We need the foot joint of a small drone's landing gear: 20,000 a year, four on each machine.

It joins two tubes that stand square to each other, in one plane. The skid is 5 mm across and runs straight through. The strut is 8 mm across and ends 11.4 mm from the skid's axis. Neither tube may be drilled, and the owner should be able to release both quickly to replace one.

The skid's axis is 8.5 mm above the floor and the strut leans 28.5° from vertical. The skid bends under the drone's weight, so the joint itself will touch the ground and take about 39 N in a hard landing, on grass, grit or concrete.

One screw should hold both tubes, so the joint is a slit tee. The slit lies in the plane of the two tubes and runs through the strut's socket and the skid's bore to a back 2 mm thick, which acts as the hinge. A 2.9 mm tapping screw sits between the tubes, 7.5 mm from the skid's axis, and draws the halves on to both.

The skid's bore narrows to 4.9 mm over a 5 mm land, tighter than the skid, so that it grips even though the jaws also close on the strut. The strut's socket is 14.6 mm deep, with a 13.5 mm collar at its mouth.

The sleeve is 20 mm long and 13.5 across, rounded at its ends where it meets the ground. Glass-filled nylon has the spring for the hinge and stands knocks, and moulding forms the slit and both bores together.

CAD program (FreeCAD, mm):

```python
"""Skid clamp. A slit tee that wraps the skid (along y) and closes on the strut (along x)."""

import math
import FreeCAD as App
import Part
from FreeCAD import Vector

HINGE_Z = 211
SPLAY = 28.5
STRUT_D = 8
STRUT_L = 209
SKID_D = 5
TIP_D = 17
LEG = (HINGE_Z - TIP_D / 2) / math.cos(math.radians(SPLAY))  # from the leg's folding hinge, above the strut, to the skid's axis
HEAD_SEAT = 10
SLIT_W = 1.6
CLAMP_D, CLAMP_L, CLAMP_NECK_D, CLAMP_H, CLAMP_LAND, CLAMP_COLLAR = 13.5, 20, 11, 26, 5, (13.5, 7)
CLAMP_BORE, CLAMP_HINGE = SKID_D - 0.1, 2  # the land is closer than the skid, and the slit runs on to a thin back that lets the jaws spring over it
CLAMP_SEAT = LEG - HEAD_SEAT - STRUT_L
FOOT_SCREW_X = 7.5
FOOT_PAD_D = 7
FOOT_PAD_Z = (-5.6, 7.6)
FOOT_CLEAR = 3.1
FOOT_PILOT = 2.3

X_AXIS = Vector(1, 0, 0)
Y_AXIS = Vector(0, 1, 0)


def polygon_face(points):
    return Part.Face(Part.makePolygon(points + points[:1]))


def turn(outline, axis):
    """Revolve an outline in the XY plane about an axis through the origin."""
    return polygon_face([Vector(x, y, 0) for x, y in outline]).revolve(Vector(0, 0, 0), axis, 360)


def clamp_socket():
    """The strut's bore in the skid clamp, with its lead-in."""
    outline = [(CLAMP_SEAT, 0), (CLAMP_SEAT, STRUT_D / 2), (CLAMP_H - 0.4, STRUT_D / 2), (CLAMP_H, STRUT_D / 2 + 0.4), (CLAMP_H, 0)]
    return turn(outline, X_AXIS)


sleeve = turn([(0, -CLAMP_L / 2), (CLAMP_D / 2 - 0.2, -CLAMP_L / 2), (CLAMP_D / 2, 0), (CLAMP_D / 2 - 0.2, CLAMP_L / 2), (0, CLAMP_L / 2)], Y_AXIS)
sleeve = sleeve.makeFillet(1.5, [e for e in sleeve.Edges if abs(e.CenterOfMass.y) > CLAMP_L / 2 - 0.01])

collar, under = CLAMP_COLLAR[0] / 2, CLAMP_H - CLAMP_COLLAR[1]  # the neck, with a collar at its mouth
neck = turn([(0, 0), (CLAMP_H, 0), (CLAMP_H, collar - 0.5), (CLAMP_H - 0.5, collar), (under + 1, collar), (under, CLAMP_NECK_D / 2), (0, CLAMP_NECK_D / 2)], X_AXIS)
tee = sleeve.fuse(neck)

# one screw between the tubes draws the slit shut on both
foot = Vector(FOOT_SCREW_X, 0, FOOT_PAD_Z[0])
tee = tee.fuse(Part.makeCylinder(FOOT_PAD_D / 2, FOOT_PAD_Z[1] - FOOT_PAD_Z[0], foot)).removeSplitter()
tee = tee.cut(Part.makeCylinder(FOOT_PILOT / 2, 2 * CLAMP_D, foot))
tee = tee.cut(Part.makeCylinder(FOOT_CLEAR / 2, -FOOT_PAD_Z[0], foot))

mouth = [(0, CLAMP_L / 2), (SKID_D / 2 + 0.4, CLAMP_L / 2), (CLAMP_BORE / 2 + 0.07, CLAMP_L / 2 - 0.4), (CLAMP_BORE / 2, CLAMP_LAND / 2)]
tee = tee.cut(turn([(x, -y) for x, y in mouth] + mouth[::-1], Y_AXIS))
tee = tee.cut(clamp_socket())

# slit
slit = polygon_face([
    Vector(CLAMP_HINGE - CLAMP_D / 2, y * CLAMP_L / 2, z * (SLIT_W / 2 - 0.15 * (y == 0)))
    for y, z in ((-1, -1), (0, -1), (1, -1), (1, 1), (0, 1), (-1, 1))
])
tee = tee.cut(slit.extrude(Vector(CLAMP_H + CLAMP_D / 2, 0, 0)))

result = tee.removeSplitter()
Part.show(result)
```
